- Last gear of a microscope's fine focus, and also its slipping clutch. It stands still while the fine knob turns, and slips when the coarse knob turns or the stage meets a stop.
- Runs on a fixed sleeve of 14.97 mm diameter.
- Lies between two bakelite washers, 15.2 x 22 mm, whose faces are 3 mm apart. A spring clamps them with 60 N.
- Meshes with a steel pinion: 11 teeth, module 0.4, 20 degrees, profile shift +0.35, on an axis 14.2 mm from the sleeve's. The pinion's teeth overlap 2.9 mm of the space between the washers.
- Ratio to that pinion: 60 to 11.
- Greased, indoors. Needed: 4,000 a year.

The ratio fixes 60 teeth. The pinion's shift of +0.35 is answered by -0.35 here, which keeps the axes at 14.2 mm. The teeth are thinned by only 0.02 mm, since the user feels backlash in the fine knob.

The clutch slips at 2 x 0.15 x 60 x 9.3 = 167 N mm, so a tooth never sees more than 167 / 12 = 14 N. On a 2.9 mm face that is about 30 MPa, low for brass.

C360 bar is turned, bored to 15 mm and hobbed. Brass runs well against the washers; on the sleeve, which is brass too, it relies on the grease. The tooth roots lie on 22.7 mm, just outside the 22 mm washers, so the washers rub on plain, unbroken faces.

The part in build123d (millimetres):

```python
"""Sun gear."""

from math import acos, cos, degrees, pi, radians, sin, tan
from build123d import *

CUT = Mode.SUBTRACT
UP = (0, 0, 1)
SIDES = (-1, 1)
SHIM = 0.5
ACROSS = Plane.XZ  # outlines in (x, z); its normal is -y


def polar(r, angle, *z):
    return (r * cos(radians(angle)), r * sin(radians(angle)), *z)


def outline(points):
    """A face that looks up, through corners (x, y) or (x, y, radius)."""
    if sum(a[0] * b[1] - b[0] * a[1] for a, b in zip(points, [*points[1:], points[0]])) < 0:
        points = points[::-1]
    corners = []
    for before, (x, y, *r), after in zip([points[-1], *points], points, [*points[1:], points[0]]):
        at = Vector(x, y)
        a, b = ((Vector(p[:2]) - at).normalized() for p in (before, after))
        half = radians(a.get_angle(b) / 2)
        corners.append([at + a * (r[0] / tan(half)), at + (a + b).normalized() * (r[0] / sin(half) - r[0]), at + b * (r[0] / tan(half))] if r else [at])
    edges = []
    for corner, following in zip(corners, [*corners[1:], corners[0]]):
        edges += [Edge.make_three_point_arc(*corner)] if len(corner) == 3 else []
        edges += [Edge.make_line(corner[-1], following[0])]
    return Face(Wire(edges))


def revolved(outside, inside=(), mode=Mode.ADD):
    """A body about z from two rows of (diameter, z), both rising."""
    inside = inside or [(0, outside[0][1]), (0, outside[-1][1])]
    section = outline([(d / 2, z, *r) for d, z, *r in [*outside, *reversed(inside)]])
    return revolve(ACROSS * section, Axis.Z, mode=mode)


def tube(d, z0, z1):
    return [(d, z0), (d, z1)]


def gear(module, teeth, z0, z1, shift=0, backlash=0.04):
    """An involute spur gear of 20 degrees, with a tooth on +x."""
    pitch, pressure = module * teeth / 2, radians(20)
    base, root, tip = pitch * cos(pressure), pitch - module * (1.25 - shift), pitch + module * (1 + shift)
    involute = lambda r: tan(a := acos(min(base / r, 1))) - a
    half = lambda r: degrees((module * (pi / 2 + 2 * shift * tan(pressure)) - backlash) / (2 * pitch) + involute(pitch) - involute(r))
    flank = [root, (root + tip) / 2, tip]
    edges = []
    for at in (360 * k / teeth for k in range(teeth)):
        rise, fall = ([polar(r, at + side * half(r)) for r in flank] for side in SIDES)
        edges += [Edge.make_three_point_arc(*rise), Edge.make_line(rise[2], fall[2]), Edge.make_three_point_arc(*fall[::-1]),
                  Edge.make_line(fall[0], polar(root, at + 360 / teeth - half(root)))]
    extrude(Plane.XY.offset(z0) * Face(Wire(edges)), z1 - z0, dir=UP)


BLOCK_W = 22
SLEEVE_D = 15
FINE_M = 0.4
SUN_TEETH = 60
FINE_SHIFT = 0.35
FINE_BACKLASH = 0.02
NEAR_KNOB = BLOCK_W + 0.5
SUN_END = 3
SUN_Z = (BLOCK_W + SHIM, NEAR_KNOB + SUN_END)
SUN_BORE = tube(SLEEVE_D, *SUN_Z)

with BuildPart() as sun:
    gear(FINE_M, SUN_TEETH, *SUN_Z, -FINE_SHIFT, FINE_BACKLASH)
    revolved(SUN_BORE, mode=CUT)

result = sun.part
```
